Most slats in this bed's deck are loose in end caps. Two are fastened, so that they also tie the side rails together and keep the centre beam in the middle.

- The rails' inner faces are 1,540 mm apart. Along each runs a wooden ledge 30 mm wide, its centreline 755 mm from the bed's middle.
- A steel beam 40 mm wide runs down the middle, its top level with the ledges. It has a 9 mm hole for an M8 bolt under the slat's centre.
- Each ledge takes one 3.5 mm wood screw, with a cup washer, on its centreline.
- A knee puts 470 N on one slat, midway between beam and ledge.
- The mattress lies directly on it, so nothing may snag the fabric.
- Quantity: 10,000 a year.

The slat has to bend and recover, so it is laminated beech with all the grain lengthwise. At 53 x 13 mm its section modulus is 1,493 mm³. The knee gives at most 470 x 755 / 4 = 88,700 N·mm, or 59 N/mm², where beech bears about 80. At 10 mm thick it would reach 100 and break.

It is sawn to 1,536 mm, which leaves 2 mm to each rail for easy fitting. The long edges are rounded to 1.5 mm for the mattress's sake.

Three holes are drilled in a jig: 9 mm in the centre for the bolt, and 4 mm at 755 mm on either side for the screws. The centre hole sits over the beam, away from the mid-span where the knee bends the slat most.

The part in FreeCAD (millimetres):

```python
"""Fixed slat."""

import FreeCAD as App
import Part
from FreeCAD import Vector

SIDE_X = 770  # inner faces of rails and posts
BOLT_HOLE = 9
SCREW_HOLE = 4
FIXED_SLAT_L, SLAT_W, SLAT_T, SLAT_R = 1536, 53, 13, 1.5
LEDGE = 30
LEDGE_X = SIDE_X - LEDGE / 2

slat = Part.makeBox(
    FIXED_SLAT_L, SLAT_W, SLAT_T, Vector(-FIXED_SLAT_L / 2, -SLAT_W / 2, 0)
)
long_edges = [e for e in slat.Edges if abs(e.Length - FIXED_SLAT_L) < 1e-6]
slat = slat.makeFillet(SLAT_R, long_edges)

holes = [
    Part.makeCylinder(d / 2, SLAT_T + 2, Vector(x, 0, -1))
    for x, d in [(0, BOLT_HOLE), (-LEDGE_X, SCREW_HOLE), (LEDGE_X, SCREW_HOLE)]
]
slat = slat.cut(holes)

result = slat
Part.show(result)
```
